Background: a crew deck beside a shake table stands on tall legs in a pit. At each end of the deck two legs stand close together, and short ties make them act as one frame.

Requirements:
- The legs are 152.4 mm square hollow sections, 434 mm apart between centres and about 3.4 m tall.
- Each pair gets two ties. The upper one lies directly under the deck's floor plate and supports its edge; the lower one is about a metre further down.
- People leaning and walking bend each joint with up to 5 kN m.
- The tie is welded to both legs.
- Eight ties in the year's one machine.

The tie has to pass bending from leg to leg, so it needs depth and a full-width joint. I take the legs' own size: 152.4 mm square S355 box with a 6.35 mm wall. Its sides then lie flush with theirs, and the floor plate gets a bearing as wide as the legs. At 5 kN m the stress is about 30 MPa, so the frame is stiff rather than merely strong.

Each piece is sawn square to 281.6 mm, the clear distance between the legs (434 − 152.4). Upper and lower ties are the same. The legs close both ends, so an 8 mm hole in the middle of one wall lets the air out during welding. It is painted with the finished deck.

The part in CadQuery (millimetres):

```python
"""Side deck rail."""

import cadquery as cq

VENT = 8  # lets the air out of a tube that is welded shut
DECK_LEG_W = 152.4
DECK_LEG_WALL = 6.35
DECK_LEG_R = 12.7
SIDE_LEGS_X = (3036, 3470, 4426)

SIDE_SHORT_L = SIDE_LEGS_X[1] - SIDE_LEGS_X[0] - DECK_LEG_W
length = SIDE_SHORT_L

bore = (
    cq.Workplane("XY")
    .rect(DECK_LEG_W - 2 * DECK_LEG_WALL, DECK_LEG_W - 2 * DECK_LEG_WALL)
    .extrude(length)
    .edges("|Z")
    .fillet(DECK_LEG_R - DECK_LEG_WALL)
)

# one small hole in the middle of the tube's +x wall
vent = (
    cq.Workplane("YZ", origin=(DECK_LEG_W / 2, 0, length / 2))
    .circle(VENT / 2)
    .extrude(-(DECK_LEG_WALL + 2))
)

result = (
    cq.Workplane("XY")
    .rect(DECK_LEG_W, DECK_LEG_W)
    .extrude(length)
    .edges("|Z")
    .fillet(DECK_LEG_R)
    .cut(bore)
    .cut(vent)
)
```
